Needed: a small swivelling clamp that joins a steel control rod to a plastic lever and lets the fitter set the rod's length.

Datum: the lever's upper face.
- The lever is 1.8 mm thick with a 2.6 mm hole; the clamp turns in it through about 50 degrees.
- The rod is 1.2 mm in diameter and crosses the pivot's axis about 2 mm above the lever.
- It is locked by a standard M3 x 4 set screw from above, which shouldn't stand proud.
- It is kept in the lever by a standard 1.5 mm retaining clip, 0.4 mm thick.
- Force along the rod: up to 34 N either way, at servo stall.
- Damp outdoor air.
- Quantity: 10,000 a year, two per aircraft.

It is a round piece with a thread, a groove and one cross hole, so it is turned from bar and then cross-drilled in a jig. Brass C360 cuts cleanly, doesn't rust and runs well in plastic.

The body is 6 mm across and 7 mm long. The 1.3 mm rod hole lies 1.95 mm above the shoulder, close to the lever, which keeps the tilting moment small. The M3 thread comes down from the top to the rod hole. With the screw tight on the rod, its end lies about 0.5 mm below the top.

The pin is 2.4 mm, with 0.2 mm of play in the lever. Bending at its root is at most 34 x 1.95 = 66 N mm, or 49 MPa, which brass bears. The clip groove starts 2.1 mm below the shoulder, so the 1.8 mm lever turns freely. It is 0.45 mm wide for the 0.4 mm clip.

CAD program (CadQuery, mm):

```python
"""Rod stopper. Clamps the control rod at any length; its pin turns in the lever."""

import cadquery as cq

STOPPER_D, STOPPER_L, STOPPER_HOLE, STOPPER_HOLE_AT, STOPPER_TAP = 6, 7, 1.3, 1.95, 5.3
STOPPER_DRILL = 6.1
STOPPER_POINT = 0.45
STOPPER_EDGE = 0.2
PIN_D = 2.4
PIN_L = 3.8
PIN_GROOVE_D = 1.5
PIN_GROOVE_AT = 2.1
PIN_GROOVE_W = 0.45

r, pin, groove_r, edge, tap_drill = STOPPER_D / 2, PIN_D / 2, PIN_GROOVE_D / 2, STOPPER_EDGE, 2.5 / 2
stopper = (
    cq.Workplane("XZ")
    .polyline([(0, -PIN_L), (pin - edge, -PIN_L), (pin, edge - PIN_L), (pin, -PIN_GROOVE_AT - PIN_GROOVE_W), (groove_r, -PIN_GROOVE_AT - PIN_GROOVE_W),
               (groove_r, -PIN_GROOVE_AT), (pin, -PIN_GROOVE_AT), (pin, 0), (r - edge, 0), (r, edge), (r, STOPPER_L - edge), (r - edge, STOPPER_L),
               (tap_drill, STOPPER_L), (tap_drill, STOPPER_L - STOPPER_DRILL), (0, STOPPER_L - STOPPER_DRILL - STOPPER_POINT)])
    .close()
    .revolve(360, (0, 0), (0, 1))
    .faces(">Z").workplane(origin=(0, 0, STOPPER_L))
    .hole(3, STOPPER_TAP)  # M3
)
rod_hole = cq.Workplane("YZ", origin=(0, 0, STOPPER_HOLE_AT)).circle(STOPPER_HOLE / 2).extrude(STOPPER_D, both=True)

result = stopper.cut(rod_hole)
```
